Each boom of a survey drone has a carbon tube that carries two lift motors, and a landing strut. Both need a streamlined skin. Design its left half; the right one mirrors it. Stations run aft from the front motor's axis, heights up from the ground.

- Tube: 25 mm, at height 190, from station 51 to 719. Collars on it are 28.7 mm across.
- Motors: at stations 0 and 770, 54 mm across, hanging from height 182 down to 152. Each has four M3 screws on a 25 mm circle, driven from above. Cooling air must reach them.
- Wing: its underside crosses the boom from station 307 to 554, tilted 2° nose-up. Its chord line is at height 217 at station 380, and its section is close to NACA 2412.
- Strut: inside, from the tube down to a pad at height 2, station 320 to 361. It leans forward, and meets the tube at station 275 to 301.
- The tube and strut take thrust and landing loads; the skin sees air at 30 m/s and rain.
- 300 a year; low mass.

The skin carries little, so it is ASA sheet, vacuum formed to 1.0 mm and trimmed on a router. At 300 a year a forming mould pays, where an injection mould 0.9 m long would not.

Splitting the boom down its vertical middle plane makes each half shallow. The deepest draw is 35 mm, at the motor pods, and the leg forms in the same piece.

Between the pods the boom narrows to 31 mm across, just enough for the 28.7 mm collars inside two 1 mm walls. The pods swell to 70 mm round the motors.

Under each pod a 62 mm mouth lets air to the motor. The gap is 4 mm at the skin's outer edge, but the cut runs straight across the sloping wall, so it narrows to about 2 mm at the inner edge. The motor's lowest 11 mm hang below the mouth in open air. Two 7 mm holes above each motor let a driver reach this half's share of the screws; rubber plugs then shut them against rain. The boom's back is cut to the underside of the wing section, less a thin glue line, so it beds on the saddle that fills the gap between the wing panels.

CAD program (CadQuery, mm):

```python
"""Left boom half.

x runs aft and is the brief's station plus 60: the front motor's axis is at x = 60. y runs to the right from the boom's middle plane, z up from the ground."""

import math
import cadquery as cq

WALL = 1.0
BOND = 0.09  # glue line; each moulded half stops this far short of its parting plane
PAD = 2  # rubber under the leg
INCIDENCE = 2
SPAR_X, WING_Z = 440, 217
WING_THICK = 0.12
WING_CAMBER = 0.02  # share of the chord, as is the thickness
EDGE = 0.8  # half thickness of the trailing edges
STUB_LEAD, STUB_TRAIL = 367, 614
LOCK_HOLE = 7
ROTOR_X = (60, 830)
BOOM_Z, BOOM_R = 190, 15.5
POD = [(-63, 2, 173, 177, 175), (-58, 8, 170, 182, 175), (-45, 18, 166, 190, 175), (-25, 29, 163, 200, 176), (0, 35, 162, 206, 177), (25, 31, 164, 207, 180),
       (50, 21, 170, 206, 186), (75, 16.5, 174, 205.5, 189), (110, BOOM_R, BOOM_Z - BOOM_R, BOOM_Z + BOOM_R, BOOM_Z)]
HUMP = [(315, BOOM_R, 205.5), (342, BOOM_R, 208), (366, 15.8, 217), (400, 16.2, 229), (480, 16.2, 229), (560, 16.2, 219), (610, 15.8, 210),
        (645, BOOM_R, 205.5)]
LEG = [(PAD, 380, 421, 8), (60, 360, 415, 11), (120, 340, 409, 14), (160, 326, 405, 16), (172, 321, 405, 19), (180, 315, 408, 23), (187, 311, 412, 26)]
POD_MOUTH = 62
LIFT_MOTOR = (54, 30, 5, 25, 3)


def through(rows, x):
    """The row at x, on curves that pass through all rows and never overshoot them."""
    k = min(max(sum(r[0] <= x for r in rows) - 1, 0), len(rows) - 2)

    def rate(i, c):
        i = min(max(i, 0), len(rows) - 2)
        return (rows[i + 1][c] - rows[i][c]) / (rows[i + 1][0] - rows[i][0])

    def slope(i, c):
        p, q = rate(i - 1, c), rate(i, c)
        return 2 * p * q / (p + q) if p * q > 0 else 0

    h = rows[k + 1][0] - rows[k][0]
    t = (x - rows[k][0]) / h
    return [(1 - t) ** 2 * ((1 + 2 * t) * rows[k][c] + t * h * slope(k, c)) + t * t * ((3 - 2 * t) * rows[k + 1][c] + (t - 1) * h * slope(k + 1, c))
            for c in range(1, len(rows[0]))]


def steps(a, b, count):
    return [a + (b - a) * k / count for k in range(count + 1)]


def around(diameter, count, start=0):
    """Points evenly spaced on a circle."""
    return [(diameter / 2 * math.cos(a), diameter / 2 * math.sin(a)) for a in (math.radians(start + 360 * k / count) for k in range(count))]


def curve(points):
    return cq.Edge.makeSpline(points, parameters=list(range(len(points))))


def closed(face, sections):
    """The solid under a skin that runs through open sections, closed by a flat side."""
    edges = face.Edges()

    def border(points):
        corners = [cq.Vertex.makeVertex(*p.toTuple()) for p in points]
        return min(edges, key=lambda e: sum(e.distance(c) for c in corners))

    ends = [border((s[0], s[len(s) // 2], s[-1])) for s in (sections[0], sections[-1])]
    sides = [e for e in edges if not any(e.isSame(end) for end in ends)]
    chords = [cq.Edge.makeLine(e.endPoint(), e.startPoint()) for e in ends]
    outlines = [sides + chords, *([end, chord] for end, chord in zip(ends, chords))]
    flats = [cq.Face.makeFromWires(cq.Wire.assembleEdges(o)) for o in outlines]
    return cq.Solid.makeSolid(cq.Shell.makeShell([face, *flats])).fix()


BOOM = ([(ROTOR_X[0] + r[0], *r[1:]) for r in POD] + [(x, half, BOOM_Z - BOOM_R, top, BOOM_Z) for x, half, top in HUMP]
        + [(ROTOR_X[1] - r[0], *r[1:]) for r in POD[::-1]])


def boom_row(x):
    return *through(BOOM, x), 2, 2.2


def inside(row_at, x, inset):
    """The row at x, inset square to the skin."""
    near = [(row_at(x + inset * math.sin(t)), inset * math.cos(t)) for t in (steps(-1.4, 1.4, 20) if inset else [0])]
    return min(r[0] - d for r, d in near), max(r[1] + d for r, d in near), min(r[2] - d for r, d in near), *row_at(x)[3:]


def oval(row, turn):
    """The point (y, z) of a section at an angle from its widest line."""
    half, bottom, top, mid, above, below = row
    s, c = math.sin(turn), math.cos(turn)
    n, high = (above, top - mid) if s > 0 else (below, mid - bottom)
    r = (abs(s) ** n + abs(c) ** n) ** (-1 / n)
    return half * r * c, mid + high * r * s


def boom(inset=0.0):
    """The right half of a boom, up to the glue line."""
    sections = []
    for x in steps(BOOM[0][0] + inset, BOOM[-1][0] - inset, 300):
        row = inside(boom_row, x, inset)
        end = math.acos(BOND / row[0])
        ring = [oval(row, a) for a in steps(-end, end, 48)]
        ring[0], ring[-1] = (BOND, ring[0][1]), (BOND, ring[-1][1])
        sections.append([cq.Vector(x, y, z) for y, z in ring])
    return closed(cq.Face.makeSplineApprox(sections, tol=0.04, minDeg=3, maxDeg=3), sections)


def stub_row(y):
    """Leading edge, trailing edge, thickness and camber of the wing section on the boom."""
    chord = STUB_TRAIL - STUB_LEAD
    return STUB_LEAD, STUB_TRAIL, WING_THICK * chord, WING_CAMBER * chord


def leg_row(z):
    return *through(LEG, z), 0


def level(row_at, x, y, inset=0.0):
    """Depth of the lower skin of a four-digit NACA section below its chord, inset square to it."""
    found = []
    for a in steps(-1.2, 1.2, 8) if inset else [0]:
        lead, trail, thick, camber = row_at(y + inset * math.sin(a))
        for b in steps(-math.pi / 2, math.pi / 2, 16) if inset else [0]:
            u = min(max((x + inset * math.cos(a) * math.sin(b) - lead) / (trail - lead), 0), 1)
            half = 5 * (0.2969 * u ** 0.5 - 0.126 * u - 0.3516 * u ** 2 + 0.2843 * u ** 3 - 0.1036 * u ** 4) * (thick - EDGE) + EDGE * (u - u ** 100) ** 0.5
            arch = camber * (1 - ((u - 0.4) / (0.4 if u < 0.4 else 0.6)) ** 2)
            found.append(half - arch - inset * math.cos(a) * math.cos(b))
    return min(found)


def reach(row_at, y, inset):
    """From where to where along the chord the lower side of a section is clear of the glue line."""
    lead, trail = row_at(y)[:2]
    ends = []
    for bad in (lead + inset, trail - inset):
        good = lead + 0.3 * (trail - lead)
        for _ in range(16):
            x = (good + bad) / 2
            good, bad = (x, bad) if level(row_at, x, y, inset) > BOND else (good, x)
        ends.append(good)
    return ends


def foil(row_at, y, inset=0.0):
    """The lower side of the section at y, down to the glue line, as places along the chord and depths."""
    lead, trail = reach(row_at, y, inset)
    xs = [lead + (trail - lead) * (1 - math.cos(t)) / 2 for t in steps(0, math.pi, 24)]
    return [(x, level(row_at, x, y, inset) if 0 < k < 24 else BOND) for k, x in enumerate(xs)]


def spaced(row_at, a, b, count):
    """Stations from a to b at even steps along the leading edge: a loft through uneven ones bulges."""
    ys = steps(a, b, 200)
    run = [0]
    for p, q in zip(ys, ys[1:]):
        run.append(run[-1] + math.hypot(q - p, row_at(q)[0] - row_at(p)[0]))
    return [through(list(zip(run, ys)), s)[0] for s in steps(0, run[-1], count)]


def leg(inset=0.0):
    """The right half of the leg, lofted upwards."""
    sections = [[cq.Vector(x, y, z) for x, y in foil(leg_row, z, inset)] for z in spaced(leg_row, LEG[0][0] + inset, LEG[-1][0], 24)]
    wires = [cq.Wire.assembleEdges([curve(s), cq.Edge.makeLine(s[-1], s[0])]) for s in sections]
    skin = max(cq.Solid.makeLoft(wires).Faces(), key=lambda f: f.Area())
    return closed(skin, sections)


def boom_form(inset=0.0):
    """The right half of a boom with its pods and leg, about the boom's own middle plane."""
    return cq.Workplane(obj=boom(inset)).union(cq.Workplane(obj=leg(inset)))


def driver_hole(x, y):
    """A drill square to the top of a boom."""
    def spot(u, v):
        half, bottom, top, mid = boom_row(u)[:4]
        return cq.Vector(u, v, mid + (top - mid) * math.sqrt(1 - (v / half) ** 2))
    along = spot(x + 1, y) - spot(x - 1, y)
    out = along.cross(spot(x, y + 1) - spot(x, y - 1)).normalized()
    return cq.Solid.makeCylinder(LOCK_HOLE / 2, 6, spot(x, y) - out * 3, out)


def pod_mouth(x):
    """The cut that leaves a round mouth for the motor under a pod."""
    edge = []
    for turn in steps(0, math.pi, 8):
        u, y = x + POD_MOUTH / 2 * math.cos(turn), POD_MOUTH / 2 * math.sin(turn)
        half, bottom, top, mid, above, below = boom_row(u)
        edge.append(cq.Vector(u, mid - (mid - bottom) * (1 - (y / half) ** below) ** (1 / below), 0))
    inner = [edge[0] + cq.Vector(0.5, 2, 0), *edge[2:-2], edge[-1] + cq.Vector(-0.5, 2, 0)]
    arch = cq.Edge.makeSpline(inner)
    radius = 4.1

    def centre(d):
        """Centre of the corner arc that touches the arch at d, a share of its length."""
        along = arch.tangentAt(d)
        return arch.positionAt(d) + cq.Vector(-along.y, along.x, 0) * radius

    def corner(side_x, inward):
        """Where the corner arc leaves the arch, its middle, and where it meets the upright side."""
        low, high = 0.0, 1.0
        for _ in range(40):
            d = (low + high) / 2
            low, high = (d, high) if centre(d).x > side_x + inward * radius else (low, d)
        c, touch = centre(d), arch.positionAt(d)
        foot = cq.Vector(side_x, c.y, 0)
        return d, touch, c + (touch + foot - c * 2).normalized() * radius, foot

    d0, touch0, middle0, foot0 = corner(inner[0].x, -1)
    d1, touch1, middle1, foot1 = corner(inner[-1].x, 1)
    sketch = (
        cq.Sketch()
        .edge(arch.trim(arch.paramAt(d0), arch.paramAt(d1)))
        .arc(middle1, foot1)
        .segment((foot1.x, 150.0))
        .segment((foot0.x, 150.0))
        .segment(foot0)
        .arc(middle0, touch0)
        .assemble()
    )
    return cq.Workplane("XZ").placeSketch(sketch).extrude(-40)


def wing_seat():
    """What the wing section of the saddle takes out of a boom's back."""
    seat = [(x - BOND - SPAR_X, -depth - BOND) for x, depth in foil(stub_row, 0)[1:-2]]
    (x0, z0), (x1, z1) = seat[0], seat[-1]
    return (
        cq.Workplane("XZ", origin=(SPAR_X, 0, WING_Z))
        .transformed(rotate=(0, 0, -INCIDENCE))
        .spline(seat, parameters=list(range(len(seat))))
        .lineTo(x1 + 12, z1 + 0.8)
        .lineTo(x1 + 12, z1 + 40)
        .lineTo(x0 - 3, z0 + 40)
        .lineTo(x0 - 3, z0 + 6)
        .close()
        .extrude(-30)
    )


def make_right_boom_half():
    half = boom_form(0.0).cut(boom_form(WALL)).cut(wing_seat())
    for x in ROTOR_X:
        half = half.cut(pod_mouth(x))
        for u, v in around(LIFT_MOTOR[3], 4, 45):
            if v > 0:
                half = half.cut(cq.Workplane(obj=driver_hole(x + u, v)))
    return half


def make_left_boom_half():
    return make_right_boom_half().mirror("XZ")


result = make_left_boom_half()
```
